- Carries a worm gearbox with motor, 3 kg together, whose shaft drives a roller chain below it. It must move to tension the chain.
- Datum: gearbox axis and base plate top; +y to the rear.
- Gearbox face 39 up; 55 mm pilot; four M6 on a 65 mm circle.
- Sprocket 50 mm across under it, hub top at 32.4. The chain leaves toward −y.
- Base plate threads: M8 at x = ±94, y = 16 and 34.
- Travel wanted: 12 mm to the rear, 3 mm to the front.
- Two M6 pull screws come through a wall 58 mm behind the axis, at x = ±38, 17 up.
- Chain pull up to 0.9 kN, gearbox torque 20 N m.
- 300 a year, indoors.

The sprocket has to run beneath the gearbox, so the bracket is a bridge: a hat section laser-cut and bent from 5 mm S235, then painted. Its top face is at 39 mm and its underside at 34, which leaves 1.6 mm over the sprocket's hub. The front is open for the chain.

Each foot has one slot, 9 mm wide, that takes both of its bolts. Its end centres lie at y = 4 and 37, so the bracket can go 12 mm back and 3 mm forward. Two slots a side would run into each other: each would be 15 + 9 = 24 mm long, and the bolts are only 18 mm apart.

At the rear a flange 108 mm wide turns down between the legs, with reliefs at its ends. The pull screws thread into it and draw the bracket back squarely. Its face is at y = 46, so the full 12 mm of travel fits before the wall.

The pilot hole, 55.3 mm, centres the gearbox.

The model, in build123d:

```python
"""Gearbox bracket. A hat section; two screws in its rear flange draw it along its slots to tension the chain."""

import math
from build123d import *

def sin(a):
    return math.sin(math.radians(a))


def cos(a):
    return math.cos(math.radians(a))


CLEAR = {3: 3.4, 4: 4.5, 5: 5.5, 6: 6.6, 8: 9, 10: 11, 12: 13.5}
BASE_Z = 30
HAT_T, HAT_TOP, HAT_HALF, HAT_FOOT, HAT_Y, HAT_SCREWS, HAT_FLANGE = 5, 39, 70, 108, (-36, 46), (94, (16, 34)), 54
PULL_SCREWS, PULL_Z = 38, 47
SLACKEN = 3
TIGHTEN = 12
WORM_PILOT = 55
WORM_PCD = 65
DOWN = (Align.CENTER, Align.CENTER, Align.MAX)


def circle_of(d, count, start=0, centre=(0, 0)):
    return [(centre[0] + d / 2 * cos(start + 360 * k / count), centre[1] + d / 2 * sin(start + 360 * k / count)) for k in range(count)]


def facing(origin, way, x=None):
    """A place whose z axis points that way."""
    return Plane(origin, z_dir=way, x_dir=x).location


def bore(d, depth):
    """A hole down from each place in hand."""
    Cylinder(d / 2, depth, align=DOWN, mode=Mode.SUBTRACT)


def folded(plane, points, t, r):
    """The section of a bent sheet whose metal lies to the left of the points; r is the inner radius."""
    line = [Vector(p) for p in points]
    runs = [(b - a).normalized() for a, b in zip(line, line[1:])]
    left = [Vector(-v.Y, v.X) for v in runs]
    back = [p + (a + b) * (t / (1 + a.dot(b))) for p, a, b in zip(line, left[:1] + left, left + left[-1:])]
    with BuildSketch(plane) as section:
        Polygon(*[(p.X, p.Y) for p in line + back[::-1]], align=None)
        for k, (a, b) in enumerate(zip(runs, runs[1:]), 1):
            inside, outside = (back[k], line[k]) if a.cross(b).Z > 0 else (line[k], back[k])
            fillet(section.vertices().sort_by_distance(inside)[0], r)
            fillet(section.vertices().sort_by_distance(outside)[0], r + t)
    return section.sketch


PULL_PLACES = [facing((i * PULL_SCREWS, HAT_Y[1], PULL_Z - BASE_Z), (0, 1, 0)) for i in (-1, 1)]

under, bend = HAT_TOP - HAT_T, HAT_Y[1] - 2 * HAT_T
line = [(-HAT_FOOT, 0), (HAT_T - HAT_HALF, 0), (HAT_T - HAT_HALF, under), (HAT_HALF - HAT_T, under), (HAT_HALF - HAT_T, 0), (HAT_FOOT, 0)]
with BuildPart() as hat:
    extrude(folded(Plane.XZ.offset(-HAT_Y[0]), line, HAT_T, HAT_T), amount=HAT_Y[1] - HAT_Y[0], dir=(0, 1, 0))
    with Locations((0, bend - 1, 0)):  # the flange, with its reliefs
        Box(2 * (HAT_FLANGE + HAT_T), HAT_HALF, HAT_TOP, align=(Align.CENTER, Align.MIN, Align.MIN), mode=Mode.SUBTRACT)
    extrude(folded(Plane.YZ, [(0, under), (HAT_Y[1] - HAT_T, under), (HAT_Y[1] - HAT_T, 3)], HAT_T, HAT_T), amount=HAT_FLANGE, both=True)
    with Locations(*PULL_PLACES):
        bore(6, HAT_T)
    with BuildSketch():
        x, (near, far) = HAT_SCREWS
        with Locations(*[(i * x, (near - TIGHTEN + far + SLACKEN) / 2) for i in (-1, 1)]):  # two bolts in each
            SlotCenterToCenter(far + SLACKEN - near + TIGHTEN, CLEAR[8], rotation=90)
        Circle(WORM_PILOT / 2 + 0.15)
        with Locations(*circle_of(WORM_PCD, 4, 45)):
            Circle(CLEAR[6] / 2)
    extrude(amount=HAT_TOP, mode=Mode.SUBTRACT)

result = hat.part
```
